This part closes the front of a solenoid's oil-filled tube, attracts the armature and leads the flux out to the housing, whose inner ledge, 31 to 33 mm across, is the datum. Behind the ledge, the tube has an M16x1 thread from 4.3 to 14.3 mm and a 14 mm bore from 17.5 mm on, and the armature's face rests at 26.9 mm and must stop after 0.8 mm against a 0.3 mm shim; the coil round the tube starts 0.3 mm behind the ledge, and its bore is 19.2 mm at the narrowest; ahead of the ledge, the 33 mm recess ends at the valve's flange at 5.2 mm, and a 14 mm bore in the valve, from 5.7 mm on, must be sealed but let the solenoid unplug. A 3 mm push pin runs through the middle with oil flowing past it, 315 bar on the 14 mm bore presses the part rearward with 4.85 kN, hose water must stay out of the housing, and the yearly need is 2,000.

Core, plug and yoke share one axis and one flux path, so they are a single turned part. Free-cutting 11SMnPb30 carries flux and turns well; it is blackened.

The tip stands 25.8 mm behind the disc's seat: 26.9 less 0.8 of travel and 0.3 of shim. This length is held to 0.05 mm, because it sets the stroke.

The yoke disc is 32.9 x 5 mm. Round the 14 mm core it offers the flux 220 mm2, against 143 mm2 in the core itself. It ends 0.2 mm short of the flange, so it can't hold the housing off. 4.85 kN on the ledge's 95 mm2 is 51 MPa.

Tip and spigot each have a groove for an O-ring and backup ring in a 14 mm bore. A third groove, in the disc's rim, keeps water out. The 3.5 mm centre hole leaves 2.6 mm2 round the pin for oil. Sunk in its recess, the disc has no edge to grip, so two blind holes in its face take a spanner.

The model, in CadQuery:

```python
"""Pole. Its yoke disc shuts the housing, and its spigot plugs into the valve's 14 mm bore.

z runs forward from the tip; the housing's ledge, the datum, lies at z = 25.8 (YOKE_AT).
"""

from math import radians, tan
import cadquery as cq

FIT = 0.04  # spigots and seal lands
RUN = 0.05  # on the radius: yoke disc, and the collar behind it
EDGE = 0.3  # broken edges
DRILL_ANGLE = 118
THREAD_EDGE = 0.6
RELIEF_W = 2
RELIEF_DROP = 1.5
TUBE_BORE = 14
POLE_RING = (11.5, 1.5)
YOKE_RING = (31, 1)
SQUEEZE = 0.2
BULGE = 0.6
BACKUP_T = 1.2
SPANNER_D = 3.5
YOKE_D = 33
TUBE_D = 19
POLE_THREAD, POLE_THREAD_AT, POLE_CORE_AT, YOKE_AT, YOKE_T, POLE_L = 16, 12.5, 22, 25.8, 5, 38.5
POLE_GROOVES, YOKE_GROOVE_AT, POLE_HOLE, YOKE_PINS, YOKE_PIN_DEPTH = (3.5, 33.5), 28.2, 3.5, 25, 3


def rod(d, z0, z1):
    return cq.Workplane("XY", origin=(0, 0, z0)).circle(d / 2).extrude(z1 - z0)


def groove(d, root, z, width):
    return cq.Workplane("XY", origin=(0, 0, z)).circle((d + 1) / 2).circle(root / 2).extrude(width)


def drill_point(d, angle=DRILL_ANGLE):
    return d / 2 / tan(radians(angle / 2))


def blind_hole(d, mouth, depth):
    bottom = mouth - depth
    return (
        cq.Workplane("XZ")
        .polyline([(0, bottom - drill_point(d)), (d / 2, bottom), (d / 2, mouth), (0, mouth)])
        .close()
        .revolve(360, (0, 0, 0), (0, 1, 0))
    )


def seal_root(d, ring):
    return max(round(d - 2 * ring[1] * (1 - SQUEEZE), 1), ring[0])


def seal_groove(d, ring, z, backups):
    """Land, root, start and width of the groove for an O-ring and its backup rings."""
    return d, seal_root(d, ring), z, ring[1] + BULGE + backups * BACKUP_T


def relief(thread, shoulder_d, z):
    return shoulder_d, thread - RELIEF_DROP, z - RELIEF_W, RELIEF_W


POLE_RELIEF = relief(POLE_THREAD, TUBE_D, POLE_CORE_AT)
POLE_TIP_GROOVE, POLE_SPIGOT_GROOVE = (seal_groove(TUBE_BORE, POLE_RING, z, 1) for z in POLE_GROOVES)
YOKE_GROOVE = seal_groove(YOKE_D, YOKE_RING, YOKE_GROOVE_AT, 0)

pole = (
    rod(TUBE_BORE - FIT, 0, POLE_L).faces("<Z or >Z").edges().chamfer(EDGE)
    .union(rod(POLE_THREAD, POLE_THREAD_AT, POLE_CORE_AT).faces("<Z").edges().chamfer(THREAD_EDGE))
    .union(rod(TUBE_D - 2 * RUN, POLE_CORE_AT, YOKE_AT))
    .union(rod(YOKE_D - 2 * RUN, YOKE_AT, YOKE_AT + YOKE_T))
    .cut(rod(POLE_HOLE, 0, POLE_L))
)
for sizes in (POLE_TIP_GROOVE, POLE_RELIEF, YOKE_GROOVE, POLE_SPIGOT_GROOVE):
    pole = pole.cut(groove(*sizes))
for x in (YOKE_PINS / 2, -YOKE_PINS / 2):  # for a face spanner
    pole = pole.cut(blind_hole(SPANNER_D, YOKE_AT + YOKE_T, YOKE_PIN_DEPTH).translate((x, 0, 0)))

result = pole
```
